- The inner, load-bearing layer of a cuff that hangs an artificial leg from the thigh, just above the kneecap.
- Datum: midway between two side pivots, 4 mm rivets. From each a leather side strap runs down, outside the cuff, to a band round the artificial leg. The cuff's inner faces are 133 mm apart there.
- The thigh's middle is 74 mm above the datum and 14 mm to the outer side. At that height the leg is about 110 mm wide, and its front is 42 mm ahead of the thigh's middle.
- The kneecap below must stay free, and so must the hollow behind the knee.
- It closes with a wire buckle for an 18 mm strap, with a 2 mm tongue, behind the outer side. The buckle's frame, of 3 mm wire, is 18 mm long from the middle of its bar to the middle of the far wire, and 20 mm wide inside, and a chape, a loop of 1.5 mm leather, holds its bar on the facing.
- Girth must adjust by 40 mm tighter and 150 mm looser.
- Pull: 150 N, shared by the pivots. A 1 mm facing is sewn on.
- 16,000 a year, worn in heat and wet.

A seam between cuff and belt would sit where the pull is, so I cut both in one from 2 mm leather. The pattern is flat and is bent round the thigh.

In front the cuff is about 30 mm high, and its lower edge arches over the kneecap. At each side it runs down in a broad wing to the pivot, with a tip of 11 mm radius round a 4.2 mm hole. If one wing takes the whole pull, it sees 150 / ((22 − 4.2) × 2) = 4.2 MPa.

From the inner wing the edges narrow to an 18 mm belt, which passes behind the thigh above the hollow of the knee. It has sixteen 4 mm holes at 14 mm pitch. Three lie on the tight side of the one in use and twelve on the loose side, which gives 42 and 168 mm by the pitch. For the tight side the belt is 18 mm wide for 42 + 18 = 60 mm before the buckle's bar. If it were so for only 30 mm, it would then grow too wide for the frame, and only the first tight hole would be sure to serve, which is 14 mm of the 40 needed. I ask the facing's designer to narrow the facing along with it, to 16 mm over the same 60 mm, or the facing would jam there instead. The end is tapered to find the buckle.

The model, in FreeCAD:

```python
"""Cuff lining. The origin is on the floor under the ankle, and the datum between the pivots lies at (-1, 5, 466). Z is up, the wearer faces -Y, and his outer side is +X."""

import math
import FreeCAD as App
import Part
from FreeCAD import Vector

KNEE_Y, KNEE_Z = 5, 466
BAND_X = -1
BAND_R = 49.5
LINING, FACE = (0, 2, 0), (2, 1, 1)  # lift, thickness, margin: a black face is sewn on a pale lining, which shows round it
LEATHER = LINING[1] + FACE[1]
RIVET_HOLE = 4.2
STRAP_STAND_OFF = 17
STUD_X = BAND_R + LEATHER  # from the band's middle to the inner face of a side strap
TAB_X = STUD_X + STRAP_STAND_OFF - LEATHER  # and to the inner face of a wing's tip
THIGH = (13, 4, 540)
CUFF = [  # the faces that it touches, from the buckle round the front: degrees from the front to the outer side, flare, distance from the thigh's middle, radius into the next
    (155, 0, 44.5, 28),
    (90, 0, BAND_X + TAB_X - THIGH[0], 30),
    (35, 4, 47, 50),
    (0, 6, 42.5, 32),
    (-52, 26, 55.5, 30),
    (-90, 23, 57.6, 21),
    (-140, 21.5, 50, 36),
]
OUTER_WING, INNER_WING, WING_BEND, WING_TIP = 1, 5, 10, 11  # the faces that carry the wings; radius at which the inner tip turns upright; radius of both tips
WING_SPREAD = (25, 3)  # degrees from upright, at which the edges leave the outer and the inner tip
CUFF_TOP = [(0, 0.2, 545), (0, 1, 543.5), (1, 0.6, 546), (2, 0.5, 553), (3, 0.5, 555), (4, 0.5, 553), (5, 0.5, 552)]
CUFF_REAR = [(0, -0.4, 521), (0, 0.15, 506), (0, 0.6, 488)]  # from the end under the buckle down to the outer wing's tip
CUFF_FRONT = [(1, 0.6, 491), (1, 1, 512), (2, 0.5, 524), (3, 0.15, 525), (3, 1, 515.5), (4, 0.5, 502), (4, 1, 492)]  # an arch over the kneecap, from tip to tip
CUFF_INNER = [(5, 0, 489.5), (5, 1, 518)]  # from the inner wing's tip up to the belt
CUFF_END = (6, 11)  # behind the buckle's bar, and to each side of it
BELT_WIDTH, BELT_ROOT, BELT_SLOPE, BELT_TIP = 18, 60, 5, (14, 4)  # from the buckle to where it widens, which the frame must clear at the tightest hole; its fall toward the buckle; the tip's length and width
BELT_TAIL = [13, (11, -130, -48), 40, (34, -50, -17), 14, (23, 29, -55), 100, (100, -18), 28]  # from the buckle it droops outward in a soft bow, and hangs beside the outer strap
BELT_HOLE, BELT_PITCH, TIGHTER, LOOSER = 4, 14, 3, 12  # holes on each side of the one in use
BAR_AT, BUCKLE_TURN = (1, 536), 35  # the buckle lies behind the outer wing, above the hollow of the knee: along the first face, height; the belt's rise into it
TONGUE_REACH = 7
CHAPE_PLY = 1.5
CHAPE_EYE = 2.1

X, Y, Z = Vector(1, 0, 0), Vector(0, 1, 0), Vector(0, 0, 1)


def pos(x, y=0, z=0):
    return App.Placement(Vector(x, y, z), App.Rotation())


def rot(axis, angle):
    return App.Placement(Vector(), App.Rotation(axis, angle))


def turned(vector, axis, angle):
    return App.Rotation(axis, angle).multVec(vector)


def frame(origin, x_dir, z_dir):
    return App.Placement(origin, App.Rotation(x_dir, z_dir.cross(x_dir), z_dir, "ZXY"))


def slant_of(leg):
    return leg[2] if isinstance(leg, tuple) and len(leg) > 2 else 0


def length_of(leg, depth):
    """In the flat of the layer at that depth."""
    if not isinstance(leg, tuple):
        return leg
    return math.radians(abs(leg[1])) * (leg[0] - math.copysign(depth, leg[1])) / math.cos(math.radians(slant_of(leg)))


def stations(legs, depth):
    """Where each leg begins in the flat, and the last one ends."""
    marks = [0]
    for leg in legs:
        marks.append(marks[-1] + length_of(leg, depth))
    return marks


def along(leg, depth):
    """The move from the start of a leg to its end."""
    if not isinstance(leg, tuple):
        return pos(leg)
    centre, slant = math.copysign(leg[0], leg[1]), slant_of(leg)
    drift = -length_of(leg, depth) * math.sin(math.radians(slant))
    return rot(Z, slant) * pos(0, drift, centre) * rot(Y, -leg[1]) * pos(0, 0, -centre) * rot(Z, -slant)


def creases(legs, place, depth):
    """The axis (position, direction) and the angle of each bend of a strap that starts at that place."""
    out = []
    for leg in legs:
        if isinstance(leg, tuple):
            side = math.copysign(1, leg[1])
            direction = turned(Vector(0, -side, 0), Z, slant_of(leg))
            axis = (place.multVec(Vector(0, 0, side * leg[0])), place.Rotation.multVec(direction))
            out.append((axis, abs(leg[1])))
        place = place * along(leg, depth)
    return out


def rounding(before, after, radius, height):
    """The axis and the angle of the bend from one face to the next; a negative radius bends outward."""
    n1, n2 = before.Rotation.multVec(Z), after.Rotation.multVec(Z)
    direction = n1.cross(n2)
    level = Vector(before.Base.x, before.Base.y, height)
    # the point of the bend's axis that is nearest to that height on the first face
    near = n2.cross(direction) * (n1.dot(before.Base) - radius)
    near += direction.cross(n1) * (n2.dot(after.Base) - radius)
    near += direction * direction.dot(level)
    near = near * (1 / direction.dot(direction))
    return (near, direction.normalize()), math.degrees(n1.getAngle(n2))


class Bend:
    """A bend of one ply. In the flat it starts at line, whose X runs across it; before lays the flat on the face that leads to it."""

    def __init__(self, axis, angle, line, width, before):
        self.axis = axis
        self.angle = angle
        self.line = line
        self.width = width
        self.before = before

    def at(self, share):
        return self.line * pos(self.width * share)

    def place(self, share=1):
        """It lays the flat where that share of the bend lies."""
        position, direction = self.axis
        turn = App.Placement(Vector(), App.Rotation(direction, self.angle * share), position)
        back = self.line.Rotation.multVec(X) * (-self.width * share)
        return turn * self.before * App.Placement(back, App.Rotation())

    def at_height(self, share, z):
        """The point of the flat that comes to lie at that height."""
        ruling = self.place(share) * self.at(share)
        return self.at(share).multVec(Vector(0, (z - ruling.Base.z) / ruling.Rotation.multVec(Y).z, 0))


def unrolled(turns, depth, place):
    """The bends of the layer at that depth, one after the other."""
    bends = []
    for axis, angle in turns:
        to_flat = place.inverse()
        position, direction = to_flat.multVec(axis[0]), to_flat.Rotation.multVec(axis[1])
        centre = position.z
        line = frame(Vector(position.x, position.y, 0), direction.cross(Vector(0, 0, -centre)).normalize(), Z)
        bends.append(Bend(axis, angle, line, math.radians(angle) * abs(centre - depth), place))
        place = bends[-1].place()
    return bends


def span(face, line, near=0):
    """From where to where the face lies on the Y axis of that place; of several stretches, the nearest."""
    ruling = Part.makeLine(Vector(0, -500, 0), Vector(0, 500, 0)).transformed(line.toMatrix())
    to_line = line.inverse()
    cuts = [sorted(to_line.multVec(v.Point).y for v in cut.Vertexes) for cut in face.common(ruling).Edges]
    return min(cuts, key=lambda ends: abs(sum(ends) / 2 - near))


def past(rest, pattern, line):
    """The faces that hang on the far side of a bend line."""
    a, b = span(Part.Face(pattern.OuterWire), line)
    root = Part.makeLine(line.multVec(Vector(0, a, 0)), line.multVec(Vector(0, b, 0)))
    far_side = Part.makePlane(1000, 2000, Vector(0, -1000, 0)).transformed(line.toMatrix())
    return [face for face in rest.common(far_side).Faces if face.distToShape(root)[0] < 0.001]


def raised(face, place, lift, thickness):
    """A flat piece of the ply, laid at that place."""
    laid = face.transformed((place * pos(0, 0, lift)).toMatrix())
    return laid.extrude(place.Rotation.multVec(Z) * thickness)


def cross_section(place, a, b, lift, thickness):
    corners = [(a, lift), (b, lift), (b, lift + thickness), (a, lift + thickness), (a, lift)]
    return Part.makePolygon([place.multVec(Vector(0, y, z)) for y, z in corners])


def folded(pattern, bends, lift, thickness):
    """The flat pattern, bent as the ply that lies lift above the strap's inner face."""
    rest, shares = pattern, [k / 16 for k in range(17)]
    pieces = []
    for bend in bends[::-1]:
        for face in past(rest, pattern, bend.at(1)):
            pieces.append(raised(face, bend.place(), lift, thickness))
            rest = rest.cut(face)
        for face in past(rest, pattern, bend.at(0)):
            near = bend.line.inverse().multVec(face.CenterOfMass).y
            spans = [span(pattern, bend.at(share), near) for share in shares]
            cuts = [cross_section(bend.place(share) * bend.at(share), a, b, lift, thickness) for share, (a, b) in zip(shares, spans)]
            if all(math.dist(ends, spans[0]) < 0.001 for ends in spans):
                pieces.append(Part.Face(cuts[0]).revolve(bend.axis[0], bend.axis[1], bend.angle))
            else:
                pieces.append(Part.makeLoft(cuts, True, False, False, 8))
            rest = rest.cut(face)
    pieces += [raised(face, bends[0].before, lift, thickness) for face in rest.Faces]
    return pieces[0].multiFuse(pieces[1:]).removeSplitter()


def cuff_face(turn, flare, distance):
    """Its X runs level, from the buckle round the front."""
    out = turned(Vector(0, -1, 0), Z, turn)
    normal = (out + Z * math.tan(math.radians(flare))).normalize()
    return frame(Vector(*THIGH) + out * distance, out.cross(Z), normal)


CUFF_FACES = [cuff_face(*row[:3]) for row in CUFF]
EYES = [Vector(BAND_X + side * TAB_X, KNEE_Y, KNEE_Z) for side in (1, -1)]
BAR_LIFT = LEATHER + CHAPE_PLY + CHAPE_EYE  # the buckle's bar, above the cuff's inner face
OVER_BAR = CHAPE_EYE + CHAPE_PLY + 0.1  # the belt's inner face, above that bar
ON_BAR = CUFF_FACES[0] * pos(BAR_AT[0], THIGH[2] - BAR_AT[1], BAR_LIFT) * rot(Z, 180 + BELT_SLOPE)  # X points to the oncoming belt
INTO_BUCKLE = ON_BAR * rot(Y, BUCKLE_TURN) * pos(0, 0, OVER_BAR) * rot(Z, 180)
BELT_DEPTH = LINING[1] / 2


def cuff_bends(depth):
    """Round the thigh, over the buckle's bar and down the tail; the last one turns the inner wing's tip upright."""
    faces = [*CUFF_FACES, INTO_BUCKLE]
    turns = [rounding(before, after, row[-1], THIGH[2]) for before, after, row in zip(faces, faces[1:], CUFF)]
    turns += creases(BELT_TAIL, INTO_BUCKLE, BELT_DEPTH)
    bends = unrolled(turns, depth, CUFF_FACES[0])
    upright = App.Placement(EYES[1], App.Rotation(Z, Vector(-1, 0, 0)))
    tip = rounding(CUFF_FACES[INNER_WING], upright, WING_BEND, KNEE_Z)
    return [*bends, *unrolled([tip], depth, bends[INNER_WING].before)]


def on_belt(ahead, aside, depth):
    """The point that lies so far past the buckle and beside the belt's middle: as a place in space, and in the flat of the layer at that depth."""
    bends = cuff_bends(BELT_DEPTH)
    flat = bends[len(CUFF)].before.inverse() * INTO_BUCKLE * pos(ahead, aside)
    shares = {k: bends[k].line.inverse().multVec(flat.Base).x / bends[k].width for k in range(len(CUFF) - 2, len(bends) - 1)}
    k = next((k for k, share in shares.items() if share < 1), len(bends) - 2)
    share = min(max(shares[k], 0), 1)
    place = bends[k].place(share) * flat
    return place, (cuff_bends(depth)[k].place(share).inverse() * place).Base


def belt_holes():
    return [k * BELT_PITCH - TONGUE_REACH for k in range(-TIGHTER, LOOSER + 1)]


def cuff_edge(start, points, end, margin):
    """The points of an edge between its two ends, drawn in by the margin."""
    run = [start, *points, end]
    return [start, *(p + turned((after - before).normalize(), Z, -90) * margin for before, p, after in zip(run, points, run[2:])), end]


def spline(points, first, last):
    curve = Part.BSplineCurve()
    curve.interpolate(Points=points, InitialTangent=first, FinalTangent=last)
    return curve.toShape()


def cuff_pattern(lift, thickness, margin):
    """Without the belt's holes."""
    depth, half, (point, tip) = lift + thickness / 2, BELT_WIDTH / 2 - margin, BELT_TIP
    bends, marks = cuff_bends(depth), stations(BELT_TAIL, BELT_DEPTH)

    def flat(places):
        return [bends[k].at_height(share, z) for k, share, z in places]

    end = [(bends[0].before.inverse() * ON_BAR * pos(CUFF_END[0] - margin, way * (CUFF_END[1] - margin), -BAR_LIFT)).Base for way in (-1, 1)]
    lower, upper = [[on_belt(s, way * half, depth)[1] for s in (-BELT_ROOT, *marks[1:-1], marks[-1] - point)] for way in (1, -1)]
    belt_end = [on_belt(marks[-1] - margin, way * (tip - margin) / 2, depth)[1] for way in (1, -1)]
    eyes, arcs, ways = [], [], []
    for eye, place, sweep, spread in zip(EYES, (bends[OUTER_WING].before, bends[-1].place()), (-1, 1), WING_SPREAD):
        to_flat = place.inverse()
        eyes.append(to_flat.multVec(eye))
        arcs.append([to_flat.multVec(eye + turned(Vector(0, 0, margin - WING_TIP), X, way * sweep * (90 - spread))) for way in (-1, 0, 1)])
        ways.append([turned(p - eyes[-1], Z, -90).normalize() for p in arcs[-1][::2]])
    along_belt = (lower[1] - lower[0]).normalize()
    rear = cuff_edge(end[0], flat(CUFF_REAR), arcs[0][0], margin)
    front = cuff_edge(arcs[0][2], flat(CUFF_FRONT), arcs[1][0], margin)
    inner = cuff_edge(arcs[1][2], flat(CUFF_INNER), lower[0], margin)
    top = cuff_edge(upper[0], flat(CUFF_TOP)[::-1], end[1], margin)
    outline = Part.Wire([
        spline(rear, rear[1] - rear[0], ways[0][0]),
        Part.Arc(*arcs[0]).toShape(),
        spline(front, ways[0][1], ways[1][0]),
        Part.Arc(*arcs[1]).toShape(),
        spline(inner, ways[1][1], along_belt),
        *Part.makePolygon([*lower, *belt_end, *upper[::-1]]).Edges,
        spline(top, along_belt * -1, top[-1] - top[-2]),
        Part.makeLine(end[1], end[0]),
    ])
    pattern = Part.Face(outline)
    for eye in eyes:
        pattern = pattern.cut(Part.Face(Part.Wire(Part.makeCircle(RIVET_HOLE / 2, eye))))
    return pattern.Faces[0]


def cuff_ply(lift, thickness, margin):
    depth = lift + thickness / 2
    ply = folded(cuff_pattern(lift, thickness, margin), cuff_bends(depth), lift, thickness)
    for ahead in belt_holes():
        hole = Part.makeCylinder(BELT_HOLE / 2, 2 * LEATHER, Vector(0, 0, depth - LEATHER))
        ply = ply.cut(hole.transformed(on_belt(ahead, 0, depth)[0].toMatrix()))
    return ply


result = cuff_ply(*LINING)
Part.show(result)
```
